The debris basket of a pool cleaner is two nested frames. This piece closes it and holds both together while the owner carries it, with 15 N of wet leaves inside.

Datum: centre of the inner frame's top rim.
- Rim: 200 × 112. Its opening is 187 × 99, corner radius 7.5, leaning 1.5°.
- The outer frame has four ledges, 12 wide, at 27 ahead and behind. They reach 101.7 to each side, and their undersides lie 11 below the datum.
- The basket's handle swings past 105.3 to each side.
- Four posts of the cleaner's lid end 10.2 above the datum, 40 to each side, 42 ahead and behind. The basket must not rise in use.
- Air must escape upward when the basket is lowered into water, but silt of 100 µm must stay in.
- It opens by hand, with wet fingers, hundreds of times.
- Chlorinated water; 30,000 a year.

Hundreds of openings by hand point to snap clips in PP, which bends often without cracking. The plate is 2 mm thick and sits 1 mm above the rim, on a soft strip.

Four legs, 1.5 mm thick, reach down outside the ledges and hook 0.8 mm under them. Over the 12 mm down to the barb that bends them to 1.5 × 1.5 × 0.8 / 12² = 1.25%, well within PP. Their tips run on 6 mm below the ledges, for a thumb to push outward, and they stay 1.6 mm inside the handle's path. Windows above the barbs let the mould form them without slides.

A thin skirt, 8 mm deep, centres the plate in the opening, with 0.3 mm of clearance all round. If the cover lies over to one side by that much, the barbs there still hook 0.8 − 0.3 = 0.5 mm under their ledges. The skirt can't be the seal. Pressure from inside doesn't swell it against the frame: about 1.5 mm thick, it gives only 0.007 mm at the pump's 0.05 bar. Nor can a close gap of 0.02 mm be held, as PP mouldings of this length vary by some 0.3 mm: a gap over 0.1 mm lets silt out, and a skirt moulded 0.1 mm too large on each side meets the leaning opening (0.1 − 0.02) / tan 1.5° = 3.1 mm before the plate is down. So the plate seals on a strip of soft closed-cell EPDM sponge, 3 mm wide and 1.5 mm thick, glued to its underside over a primer, as bare PP takes glue badly. At the short sides the clips squeeze the strip by a third. Along the 187 mm between them the plate is too limp for that and bows up, until its ribs meet the lid's posts 0.2 mm higher: there 1.5 − 1.2 = 0.3 mm of squeeze is left, about a fifth, which still keeps the silt in. With the basket out of the cleaner the strip only just touches there, but then no pump drives silt to the edge. The model below is the bare moulding, without the strip.

Two ribs rise to 10 mm above the rim, 0.2 mm under the lid's posts, and keep the basket down. A cross rib between them is the finger grip. Two openings, 60 by 32 mm, are covered with 80 µm mesh and let the air out.

The model, in build123d:

```python
"""Filter cover, drawn in its place in the cleaner: the centre of the inner frame's top rim lies at (0, -36, 154), and the front is toward -y."""

import math
from build123d import *

DRAFT = 1.0
SHUT_DRAFT = 4
BASKET_Y = -36
BASKET_W = 100
BASKET_L = 56
BASKET_R = 14
BASKET_TOP = 152
BASKET_WALL = 2
BASKET_DRAFT = 1.5
NEST = 4.5
MESH_T = 0.3
CLIP_Y = 27
CLIP_W = 12
CLIP_IN = 102.2
CLIP_T = 1.5
CLIP_Z = 143
CLIP_BARB = 1.3
HOLD_X, HOLD_Y, HOLD_Z = 40, 42, 164  # here the lid bears on the filter cover's ribs
VENT_MESH = (68, 78)
SEAL_GAP = 1  # between rim and plate, for a glued strip of soft sponge, 3 wide and 1.5 thick, which isn't drawn
SKIRT_GAP = 0.3  # all round, as PP mouldings of this length vary


def lean(height, angle=DRAFT):
    return abs(height) * math.tan(math.radians(angle))


def polar(r, angle):
    return r * math.cos(math.radians(angle)), r * math.sin(math.radians(angle))


def common(a, b):
    both = a.intersect(b).solids()
    return both[0] if len(both) == 1 else Compound(both)


def prism(plane, points, depth):
    return Solid.extrude(Face(Wire.make_polygon([plane.from_local_coords(p) for p in points])), plane.z_dir * depth)


def oblong(plane, u, v, half_u, half_v, r):
    """A rectangle about (u, v) with corners of radius r."""
    corners = [(u + a * (half_u - r), v + b * (half_v - r), turn) for a, b, turn in ((1, 1, 0), (-1, 1, 90), (-1, -1, 180), (1, -1, 270))]
    if not r:
        return Wire.make_polygon([plane.from_local_coords(c[:2]) for c in corners])
    arcs = [[plane.from_local_coords(Vector(x, y) + Vector(polar(r, turn + a))) for a in (0, 45, 90)] for x, y, turn in corners]
    edges = []
    for arc, after in zip(arcs, arcs[1:] + arcs[:1]):
        edges.append(Edge.make_three_point_arc(*arc))
        if (after[0] - arc[2]).length > 1e-6:
            edges.append(Edge.make_line(arc[2], after[0]))
    return Wire(edges)


def pad(u, v, half_u, half_v, start, end, r=0, draft=DRAFT, on=Plane.XY):
    """A drafted block on a plane: it has its sizes at start, and narrows toward end."""
    less = lean(end - start, draft)
    ends = [oblong(on.offset(h), u, v, half_u - d, half_v - d, max(r - d, 0.3) if r else 0) for h, d in ((start, 0), (end, less))]
    return Solid.make_loft(ends, ruled=True) if draft else Solid.extrude(Face(ends[0]), on.z_dir * (end - start))


def basket(inset, low, high=BASKET_TOP):
    inset += (BASKET_TOP - high) * lean(1, BASKET_DRAFT)
    return pad(0, BASKET_Y, BASKET_W - inset, BASKET_L - inset, high, low, BASKET_R - inset, BASKET_DRAFT)


CLIPS = [(s, BASKET_Y + k * CLIP_Y) for s in (1, -1) for k in (1, -1)]


def clip_prism(points, side, y, width):
    return prism(Plane.XZ.offset(-y - width / 2), [(side * x, z) for x, z in points], width)


def make_cover_mesh():
    with BuildPart() as mesh:
        add(pad(0, BASKET_Y, VENT_MESH[0] / 2, VENT_MESH[1] / 2, BASKET_TOP + BASKET_WALL + SEAL_GAP, BASKET_TOP + BASKET_WALL + SEAL_GAP + MESH_T, 4, 0))
    return mesh.part


def clip_windows():
    """The room above each barb, through which the mould forms it; the three sides on which the mould shuts lean more than the clip's."""
    top = BASKET_TOP + 2 * BASKET_WALL + SEAL_GAP
    return [common(pad(s * (CLIP_IN + 0.45), y, 2, CLIP_W / 2 + 0.05, CLIP_Z, top, 0, -SHUT_DRAFT), pad(s * (CLIP_IN - 4.85), y, 5, CLIP_W, CLIP_Z, top, 0, -0.6)) for s, y in CLIPS]


seat, inset = BASKET_TOP + BASKET_WALL + SEAL_GAP, NEST + BASKET_WALL + SKIRT_GAP
top, out = seat + BASKET_WALL, CLIP_IN + CLIP_T
leg = [(CLIP_IN, seat), (CLIP_IN + 0.15, CLIP_Z - 6), (out - 0.15, CLIP_Z - 6), (out, seat)]
barb = [(CLIP_IN + 0.5, CLIP_Z), (CLIP_IN - CLIP_BARB, CLIP_Z), (CLIP_IN - CLIP_BARB, CLIP_Z - 0.6), (CLIP_IN + 0.5, CLIP_Z - 4)]
with BuildPart() as cover:
    add(pad(0, BASKET_Y, BASKET_W - 2, BASKET_L - 2, seat, top, BASKET_R - 2))
    add(basket(inset, seat - 8, seat).cut(pad(0, BASKET_Y, BASKET_W - inset - 1.5, BASKET_L - inset - 1.5, seat - 8, seat, BASKET_R - inset - 1.5)))  # a skirt that centres the cover in the inner frame's opening
    add([pad(s * HOLD_X, BASKET_Y, 0.8, HOLD_Y + 4, top, HOLD_Z) for s in (1, -1)])
    add(pad(0, BASKET_Y, HOLD_X, 0.8, top, HOLD_Z - 1))  # finger grip
    for s, y in CLIPS:  # four clips hold both frames together; a thumb bends their ends outward
        add(pad(s * (out - 4), y, 4, CLIP_W / 2 + 4.8, seat, top))
        add(common(clip_prism(leg, s, y, 2 * CLIP_W), pad(s * CLIP_IN, y, 5, CLIP_W / 2 + 4, seat, CLIP_Z - 6)))
        add(clip_prism(barb, s, y, CLIP_W))
    add(clip_windows(), mode=Mode.SUBTRACT)
    add([pad(0, BASKET_Y + s * 19, 30, 16, top, seat, 3) for s in (1, -1)], mode=Mode.SUBTRACT)  # windows of fine mesh let the air out
    add(make_cover_mesh(), mode=Mode.SUBTRACT)

result = cover.part
```
